When a loose controller card is put down, its lower spring contacts must not touch the bench. Design what prevents that. Datum: x from the card's centreline, y along the card, z = 0 at the bench.

- The card ends in a tongue 51.5 wide, up to y = 93, lying at z = 3 to 4.6.
- Contact plates, 49.8 x 6.6 x 0.8, lie on both faces, centred at y = 88.5. The lower one's springs reach down to z = 1.9.
- Guide pins reach down to z = 0.5.
- In service a host block, 50 x 6.5, comes up against the lower plate, and a flat cable head sits on the upper one at z = 5.4. Both must still seat with this part in place.

It goes on by hand after the card is finished, without tools. Surroundings reach 60 °C, inside a server. 200,000 a year.

A frame round the contacts leaves both plates open: one rail under the tongue, one just past its end, and a wall up each side, all 1.3 thick. Its feet stand at z = 0, 1.9 below the springs and 0.5 below the guide pins. The walls stop at z = 5.4, level with the upper plate, so a flat cable head seats.

Each wall carries a hook that reaches 0.65 over the tongue and ends 0.2 from the upper plate. With the side play taken up, 0.47 still holds. The hooks slope on top, so the frame hooks on at one side and snaps up at the other. Between its end seats the inner rail lies 0.6 below the board, and both rails can bow as the hooks spread.

Four stops flank the lower plate with 0.15 of play, leaving 6.9 for the 6.5 host block. Injection-moulded PC-ABS V0 gives spring and flame resistance. An arch through the wall below each hook lets a straight-pull mould form it.

CAD program (CadQuery, mm):

```python
"""Contact guard."""

from math import radians, tan
import cadquery as cq

BOARD_W = 66
BOARD_L = 93
TONGUE_W = 51.5
BOARD_T = 1.6
UNDER = 3  # the board's underside, above the guard's feet
TOP = UNDER + BOARD_T
SNAP_PLAY = 0.2  # between the board and each moulded hook
FIELD_Y = 88.5
INTERPOSER_L, INTERPOSER_W, INTERPOSER_T = 49.8, 6.6, 0.8
DRAFT = 0.6
SHUT_OFF = 3
WALL = 1.3
INSIDE_R = 0.35
GUARD_X, GUARD_Y, GUARD_H, GUARD_HOOK_X, GUARD_PLAY = 27.2, (82.5, 94.3), TOP + INTERPOSER_T, INTERPOSER_L / 2 + SNAP_PLAY, 0.15
ARCH_W, ARCH_H, GUARD_FEET_X, GUARD_RELIEF, STOP_W = 6.2, 3.4, 12, 1.2, 3
SEAT_X, RAIL_H, STOP_H = 23, 2.4, 2.7  # between their seats the rails stand off the board, and bow as the hooks spread


def drafted(x0, x1, y0, y1, z0, z1):
    """A moulded block that narrows from z0 toward z1."""
    plane = cq.Plane(((x0 + x1) / 2, (y0 + y1) / 2, z0), (1, 0, 0), (0, 0, z1 - z0))
    return cq.Workplane(plane).rect(abs(x1 - x0), abs(y1 - y0)).extrude(abs(z1 - z0), taper=DRAFT)


def prism(plane, corners, start, end):
    """An outline of (u, v) corners, extruded from start to end along the plane's normal."""
    return cq.Workplane(plane).workplane(offset=start).polyline(corners).close().extrude(end - start)


def along_y(corners, y0, y1):
    return prism("XZ", corners, -y1, -y0)


def blade(x0, x1, y0, y1, z0, z1, wall=""):
    """Steel that passes through the other half, by the sizes of its tip at z1. Its sides are shut-offs, but for those that form a wall."""
    grow = {side: abs(z1 - z0) * tan(radians(DRAFT if side in wall else SHUT_OFF)) for side in ("-x", "+x", "-y", "+y")}
    section = lambda u0, u1, axis: [(u0 - grow["-" + axis], z0), (u1 + grow["+" + axis], z0), (u1, z1), (u0, z1)]
    return prism("YZ", section(*sorted((y0, y1)), "y"), -BOARD_W, BOARD_W).intersect(
        along_y(section(*sorted((x0, x1)), "x"), -BOARD_L, 2 * BOARD_L))


def about(middle, width):
    return middle - width / 2, middle + width / 2


def guard_pockets():
    """What opens downward: the arch under each hook and the relief between the feet."""
    y0, y1 = GUARD_Y
    return [*(blade(s * (GUARD_HOOK_X - 0.5), s * (TONGUE_W / 2 + GUARD_PLAY + 0.06), *about(FIELD_Y, ARCH_W - 0.5), 0, TOP + SNAP_PLAY, wall)
              for s, wall in ((-1, "-x"), (1, "+x"))),
            *(blade(s * GUARD_HOOK_X, s * (GUARD_X + 1), *about(FIELD_Y, ARCH_W), 0, ARCH_H, "-y +y") for s in (-1, 1)),
            blade(-GUARD_FEET_X, GUARD_FEET_X, y0 - 1, y1 + 1, 0, GUARD_RELIEF)]


(y0, y1), inside, catch = GUARD_Y, TONGUE_W / 2 + GUARD_PLAY, TOP + SNAP_PLAY
near, far = about(FIELD_Y, INTERPOSER_W + 2 * GUARD_PLAY)
guard = cq.Workplane()
for y in (y0, y1 - WALL):
    guard = guard.union(
        drafted(-GUARD_X, GUARD_X, y, y + WALL, 0, UNDER)
        .cut(drafted(-SEAT_X, SEAT_X, y - 1, y + WALL + 1, UNDER, RAIL_H)))
for s in (-1, 1):
    guard = guard.union(drafted(s * inside, s * GUARD_X, y0, y1, 0, GUARD_H))
    corners = [guard.edges(cq.selectors.NearestToPointSelector((s * inside, y, UNDER / 2))).val() for y in (y0 + WALL, y1 - WALL)]
    guard = guard.newObject(corners).fillet(INSIDE_R)
    barb = [(GUARD_HOOK_X, catch), (GUARD_HOOK_X, catch + 0.1), (inside - 0.05, GUARD_H), (inside + 0.5, GUARD_H), (inside + 0.5, catch)]
    guard = guard.union(along_y([(s * u, z) for u, z in barb], *about(FIELD_Y, ARCH_W - 0.6)))
    for edge, rail in ((near, y0 + 0.5), (far, y1 - 0.5)):  # stops that flank the interposer
        guard = guard.union(drafted(s * (GUARD_FEET_X + 0.3), s * (GUARD_FEET_X + 0.3 + STOP_W), edge, rail, 0, STOP_H))
for pocket in guard_pockets():
    guard = guard.cut(pocket)

result = guard
```
